Two small gear motors turn two oil valves from below, and this part carries the motors. Datum is the underside of a retainer plate, 32 mm wide, that it must also press upward against 2.7 kN of oil thrust. The valve axes are 12 mm apart. Each coupling stack is 8 mm across and, with its thrust washer, fills the space from 0.4 to 10.5 mm below datum. A return spring 10 mm across surrounds it, and an M2 stop arm reaches 7 mm from the axis; arm and spring leg both need a fixed face 5.4 mm outboard of the axis. Each motor has a 4 mm boss, a shaft 6.5 mm long and two M1.6 threads 9 mm apart, fore and aft. M2.5 screws pass 13.6 mm from the mid-plane into the block above. A neck stands 8 mm behind the axes. Annual quantity: 3,000.

One U-shaped block does three jobs: its floor holds the motors, its walls carry the oil's thrust, and their inner faces are the valves' zero stops. The channel is 22.8 mm wide, which puts each wall 5.4 mm from its valve axis, and 10.5 mm deep, as the couplings and washers need.

The walls are 4.6 mm thick. After the 2.7 mm screw holes they have about 160 mm² in all, so 2.7 kN presses them with only 17 MPa. Long screws run the full height, so the thrust goes through the walls and not the floor.

The floor is 3.3 mm thick. That leaves 2.7 mm of motor shaft in the coupling above its 0.5 mm washer. The M1.6 heads sink 1.8 mm into the floor, out of the couplings' way, and 4.05 mm holes centre the motors on their bosses. The block is milled from 7075 plate, with the channel and every hole reached from above.

The model, in build123d:

```python
"""Motor mount. The origin lies on its underside, in the mid-plane, 13.8 mm below the datum and 20 mm behind the valve axes; z points up and x to the rear."""

import math
from typing import NamedTuple
from build123d import *

BARREL_HALF = 16
BLOCK_FRONT = -31
NECK_FRONT = -12
PLUG_X = -20
PLUG_Y = 6
MOUNT_H = 13.8
MOUNT_FLOOR = 3.3
MOUNT_CHANNEL = 11.4
MOUNT_SCREW = (PLUG_X, 13.6)
MOTOR_HOLES = 9


def outline(*runs):
    """A closed sketch through corners (x, y), rounded corners (x, y, radius) and lists of points, which are splines."""
    with BuildSketch(mode=Mode.PRIVATE) as sketch:
        with BuildLine():
            for run, following in zip(runs, runs[1:] + runs[:1]):
                if isinstance(run, list):
                    Spline(*run)
                a, b = run[-1] if isinstance(run, list) else run[:2], following[0] if isinstance(following, list) else following[:2]
                if a != b:
                    Line(a, b)
        make_face()
        for x, y, radius in (r for r in runs if isinstance(r, tuple) and len(r) == 3):
            fillet(sketch.vertices().sort_by_distance((x, y, 0))[0], radius)
    face = sketch.sketch.face()
    return face if face.normal_at().Z > 0 else -face


def panel(x0, x1, y0, y1, radius=0):
    return outline(*[(x, y, radius) if radius else (x, y) for x, y in ((x0, y0), (x1, y0), (x1, y1), (x0, y1))])


def along_z(sketch, z0, z1):
    return Solid.extrude(Plane.XY.offset(z0) * sketch, (0, 0, z1 - z0))


def aimed(at, way, x_dir=None):
    """A place whose z axis points along way."""
    return Plane(origin=at, x_dir=x_dir, z_dir=way).location


Z = Vector(0, 0, 1)
SIDES = (-1, 1)
COARSE = {1.6: 0.35, 2: 0.4, 2.5: 0.45, 3: 0.5, 4: 0.7, 5: 0.8, 6: 1, 8: 1.25, 10: 1.5}
POINT = math.tan(math.radians(20)) / 2  # a 140 degree drill's point, in diameters


class Bore(NamedTuple):
    """A hole from its mouth. kind: "drill", "flat" (flat floor), "ream", "bore" (flat floor, to a fit) or "tap"."""
    at: tuple
    way: Vector
    d: float
    depth: float
    kind: str = "drill"
    through: bool = False
    lead: float = 0  # chamfer or countersink at the mouth
    fine: float = 0  # pitch, if not coarse
    cone: float = 90  # the lead's whole angle; 60 lets a seal in
    square: bool = False  # a tapped hole with a flat floor

    @property
    def pitch(self):
        return self.fine or COARSE[self.d]

    @property
    def pilot(self):
        """Diameter and full depth of the drill that goes first."""
        if self.kind == "tap":
            return round(self.d - self.pitch, 2), self.depth + (0 if self.through else 2 * self.pitch)
        return (round(self.d - 0.2, 1), self.depth + (0 if self.through else 1)) if self.kind == "ream" else (self.d, self.depth)


def turned(profile):
    """A solid of revolution about z from (radius, z) corners."""
    return Solid.revolve(Plane.XZ * outline(*profile), 360, Axis.Z)


def drill(bores):
    for b in bores:
        r, (pilot, deep) = b.d / 2, b.pilot
        tip = 0 if b.through or b.square or b.kind in ("flat", "bore") or b.d > 14 else pilot * POINT
        corners = [(0, 0), (r + b.lead, 0), (r, b.lead / math.tan(math.radians(b.cone / 2))), (r, b.depth), (pilot / 2, b.depth), (pilot / 2, deep), (0, deep + tip)]
        add(aimed(b.at, b.way) * turned(list(dict.fromkeys(corners))), mode=Mode.SUBTRACT)


MOTOR_SCREWS = [(PLUG_X + a * MOTOR_HOLES / 2, s * PLUG_Y) for s in SIDES for a in SIDES]
MOUNT_BORES = [*[Bore((PLUG_X, s * PLUG_Y, MOUNT_FLOOR), -Z, 4.05, MOUNT_FLOOR, through=True) for s in SIDES],
               *[Bore((x, y, MOUNT_FLOOR), -Z, 3.3, 1.8, "flat") for x, y in MOTOR_SCREWS],
               *[Bore((x, y, MOUNT_FLOOR - 1.8), -Z, 1.8, MOUNT_FLOOR - 1.8, through=True) for x, y in MOTOR_SCREWS],
               *[Bore((MOUNT_SCREW[0], s * MOUNT_SCREW[1], MOUNT_H), -Z, 2.7, MOUNT_H, through=True) for s in SIDES]]


def mount_blank(top=MOUNT_H):
    return along_z(panel(BLOCK_FRONT, NECK_FRONT - 0.3, -BARREL_HALF, BARREL_HALF, 1), 0, top)


def mount_channel(floor=MOUNT_FLOOR, top=MOUNT_H):
    return along_z(panel(BLOCK_FRONT - 7, NECK_FRONT + 7, -MOUNT_CHANNEL, MOUNT_CHANNEL), floor, top)


with BuildPart() as mount:
    add(mount_blank())
    add(mount_channel(), mode=Mode.SUBTRACT)
    drill(MOUNT_BORES)

result = mount.part
```
